The backbone of a prosthetic hand ties four knuckle blocks to the wrist plate; from the wrist axis, x runs thumbward, y backward, z fingerward. Blocks 14 mm wide seat at (-27, -2.5, 61.5), (-10, -0.5, 66), (9, 1.5, 71.5) and (30, 0.5, 69), each with a tongue 7 wide and 7.5 long and one M3 screw; the plate's seat is at z 3.5, y -9.5 to 2.8, with M3 screws at (x, y) (-10, 0), (2.4, 0), (-7.4, -6.6), (-0.2, -6.6). At (x, z) come M3 (3, 29.5), M2.5 (0.5, 61.6), (22.3, 66), (-22.5, 42), and M2 (2, 20), (2, 44), (-18.7, 30.5), (-2.5, 30.5); leads cross front to back, and the thumb fills x over 5.6 below z 60, and its upper bearing x 12.4 to 21.6 up to z 62.2. It bears 75 N backward at z 139, or 225 N fingerward at y -42; 300 yearly.

Both load cases bend a part that the thumb keeps narrow, so it is milled from 7075-T6, which yields near 500 MPa.

The plate is 5.5 mm thick. Two windows, 6 x 7 and 11 x 16 mm, pass leads to the back and leave a spine 12.5 mm wide, with a section modulus of 63 mm³. At the lower window 75 N × 124 mm gives 148 MPa, and 225 N × 42 mm gives 150 MPa. Beside the upper window an M2 hole leaves 10.5 mm, and there the second load gives 180 MPa. All three ignore the strip outside the windows, which helps.

The foot is thickened to 11.9 mm, so its four M3 threads stand in two rows 6.6 mm apart and resist bending as a couple. It has 0.2 mm of room at front and back, and the screws centre it.

Each block rests on a 9 mm high boss, and its tongue enters a slot with 0.05 mm a side, which keeps the finger from twisting. One M3 screw then suffices. Grooves behind the bosses lead the motor wires away from the seats.

The part in CadQuery (millimetres):

```python
"""Chassis."""

import math

import cadquery as cq

KNUCKLES = [(-27, -2.5, 85), (-10, -0.5, 89.5), (9, 1.5, 95), (30, 0.5, 92.5)]
SWIVEL_FOOT = (17, -10.2, 0)
BLOCK_HALF = 7
BLOCK_FRONT = -7.5
BLOCK_ROUND = 5
BLOCK_SEAT = -23.5
TONGUE_HALF, TONGUE_Y, TONGUE_END = 3.5, (-0.5, 4), -31
BLOCK_SCREW_Z, BLOCK_SCREW_SEAT = -28, -6.1
TUNNEL = (5.7, 1.5)
HOUSING_SCREWS = [(0.5, 61.6), (22.3, 66)]
CHASSIS_FRONT, CHASSIS_BACK, BRIDGE_FRONT, THUMB_NOTCH_Y, BOSS_END = -2.9, 2.6, -3.4, -2.5, -32.5
CHASSIS_FOOT_X, CHASSIS_FOOT_Y, CHASSIS_FOOT_Z = (-13, 5.5), -9.3, (3.5, 10)
CHASSIS_SCREWS = [(-10, 0), (2.4, 0), (-7.4, -6.6), (-0.2, -6.6)]  # two rows take the hand's bending moment
CHASSIS_WINDOWS = [((-13, -7), (12, 19), 2.5), ((-18, -7), (34, 50), 2)]  # for the leads of switch and little finger; the spine beside them takes both load cases
PALM_SCREW = (3, 29.5)
LINER_SCREWS = [(2, 20), (2, 44)]
SADDLE_SCREW = (-22.5, 42)
BOARD_Z = 28
BOARD_HOLES = [(-18.7, 2.5), (-2.5, 2.5)]


def both(half):
    return -half, half


def profile(corners):
    """A closed outline through corners (u, v) or (u, v, radius)."""
    points = [c[:2] for c in corners]
    sketch = cq.Sketch().polygon(points + points[:1])
    for u, v, radius in [c for c in corners if len(c) == 3]:
        sketch = sketch.reset().vertices(cq.selectors.NearestToPointSelector((u, v, 0))).fillet(radius)
    return sketch.reset()


def slab_y(corners, y):
    """An outline in (x, z), extruded over the span y."""
    return cq.Workplane("XZ", origin=(0, y[1], 0)).placeSketch(profile(corners)).extrude(y[1] - y[0])


def oblong(u, v, radius):
    return [(u[0], v[0], radius), (u[1], v[0], radius), (u[1], v[1], radius), (u[0], v[1], radius)]


def brick(x, y, z):
    return cq.Workplane("XY", origin=(x[0], y[0], z[0])).box(x[1] - x[0], y[1] - y[0], z[1] - z[0], centered=False)


def round_y(d, at, y):
    return cq.Workplane("XZ", origin=(at[0], y[1], at[1])).circle(d / 2).extrude(y[1] - y[0])


def round_z(d, at, z):
    return cq.Workplane("XY", origin=(*at, z[0])).circle(d / 2).extrude(z[1] - z[0])


def chassis_outline():
    (lx, _, lz), (rx, _, rz), (mx, _, mz), (ix, _, iz) = KNUCKLES
    (x0, x1), z0, half = CHASSIS_FOOT_X, CHASSIS_FOOT_Z[0], BLOCK_HALF
    return [(x0, z0), (x1, z0), (x1, mz + BOSS_END, 1.6), (ix - half, mz + BOSS_END, 1.6), (ix - half, iz + BOSS_END), (ix + half, iz + BOSS_END, 2),
            (ix + half, iz + BLOCK_SEAT), (mx + half, iz + BLOCK_SEAT, 1.6), (mx + half, mz + BLOCK_SEAT), (mx - half, mz + BLOCK_SEAT), (mx - half, rz + BLOCK_SEAT, 1.6), (rx - half, rz + BLOCK_SEAT),
            (rx - half, lz + BLOCK_SEAT, 1.6), (lx - half, lz + BLOCK_SEAT), (lx - half, lz + BOSS_END + 5, 2), (lx - half + 2.5, lz + BOSS_END), (-28, 36, 10), (-19, 13, 5), (x0, 7, 1.6)]


LEAD_GROOVE, LEAD_GROOVES = 2.7, [[(-21.3, 55), (-16, 48)], [(-4.3, 62.5)], [(14.7, 67.5)], [(35.7, 65)]]  # behind the bosses
STANDOFFS = [(x, BOARD_Z + z) for x, z in BOARD_HOLES]

narrow = [(-BLOCK_HALF, 5.7), (-4.5, BLOCK_HALF), (-5.2, BLOCK_HALF), both(BLOCK_HALF)]  # the palm shell's tabs lie beside three of the bosses
chassis = brick(both(40), (CHASSIS_FRONT, CHASSIS_BACK), (0, 75))
chassis = chassis.union(brick(CHASSIS_FOOT_X, (CHASSIS_FOOT_Y, 0), CHASSIS_FOOT_Z))
chassis = chassis.union(brick((KNUCKLES[2][0], KNUCKLES[3][0]), (BRIDGE_FRONT, 0), (KNUCKLES[2][2] + BOSS_END, KNUCKLES[3][2] + BLOCK_SEAT)))
for (x, y, z), (left, right) in zip(KNUCKLES, narrow):
    outline = profile([(x - BLOCK_HALF, CHASSIS_BACK), (x - BLOCK_HALF, y + BLOCK_FRONT, BLOCK_ROUND), (x + BLOCK_HALF, y + BLOCK_FRONT, BLOCK_ROUND), (x + BLOCK_HALF, CHASSIS_BACK)])
    boss = cq.Workplane("XY", origin=(0, 0, z + BOSS_END)).placeSketch(outline).extrude(BLOCK_SEAT - BOSS_END)
    boss = boss.intersect(brick((x + left, x + right), both(15), (z + BOSS_END - 1, z + BLOCK_SEAT + 1)))
    chassis = chassis.union(boss)
chassis = chassis.intersect(slab_y(chassis_outline(), both(15)))
for window in CHASSIS_WINDOWS:
    chassis = chassis.cut(slab_y(oblong(*window), both(15)))
for x, y, z in KNUCKLES:
    chassis = chassis.cut(slab_y(oblong((x - TONGUE_HALF - 0.05, x + TONGUE_HALF + 0.05), (z + TONGUE_END - 0.3, z), 2), (y + TONGUE_Y[0], CHASSIS_BACK)))
    chassis = chassis.cut(slab_y(oblong((x - 5.2, x + 5.2), (z + BLOCK_SEAT - 1.8, z), 1.6), (y + TONGUE_Y[0], CHASSIS_BACK)))  # lead-in
    chassis = chassis.cut(round_y(3.2, (x, z + BLOCK_SCREW_Z), both(15)))
    chassis = chassis.cut(round_y(6, (x, z + BLOCK_SCREW_Z), (-15, y + BLOCK_SCREW_SEAT)))
for (x, y, z), way in zip(KNUCKLES, LEAD_GROOVES):
    points = [(x + TUNNEL[0], z + BLOCK_SEAT), *way]
    for a, b in zip(points, points[1:]):
        groove = (
            cq.Workplane("XZ", origin=(0, CHASSIS_BACK, 0))
            .center((a[0] + b[0]) / 2, (a[1] + b[1]) / 2)
            .slot2D(math.dist(a, b) + LEAD_GROOVE, LEAD_GROOVE, math.degrees(math.atan2(b[1] - a[1], b[0] - a[0])))
            .extrude(CHASSIS_BACK - y - TUNNEL[1] + 1)
        )
        chassis = chassis.cut(groove)
chassis = chassis.cut(slab_y(oblong((SWIVEL_FOOT[0] - 1.7, SWIVEL_FOOT[0] + 1.7), (58, 65.5), 1.6), (THUMB_NOTCH_Y, CHASSIS_BACK)))  # for the thumb's leads
chassis = chassis.cut(round_y(3, PALM_SCREW, both(15)))  # M3
for at in (HOUSING_SCREWS[0], SADDLE_SCREW):
    chassis = chassis.cut(round_y(2.5, at, both(15)))  # M2.5
chassis = chassis.cut(round_y(2.5, HOUSING_SCREWS[1], (CHASSIS_BACK - 4.3, CHASSIS_BACK)))  # M2.5
chassis = chassis.cut(round_y(2.05, HOUSING_SCREWS[1], (CHASSIS_BACK - 5, CHASSIS_BACK)))
for at in LINER_SCREWS + STANDOFFS:
    chassis = chassis.cut(round_y(2, at, both(15)))  # M2
for at in CHASSIS_SCREWS:
    chassis = chassis.cut(round_z(3, at, (0, 11)))  # M3
    chassis = chassis.cut(round_z(2.5, at, (0, 12.5)))

result = chassis
```
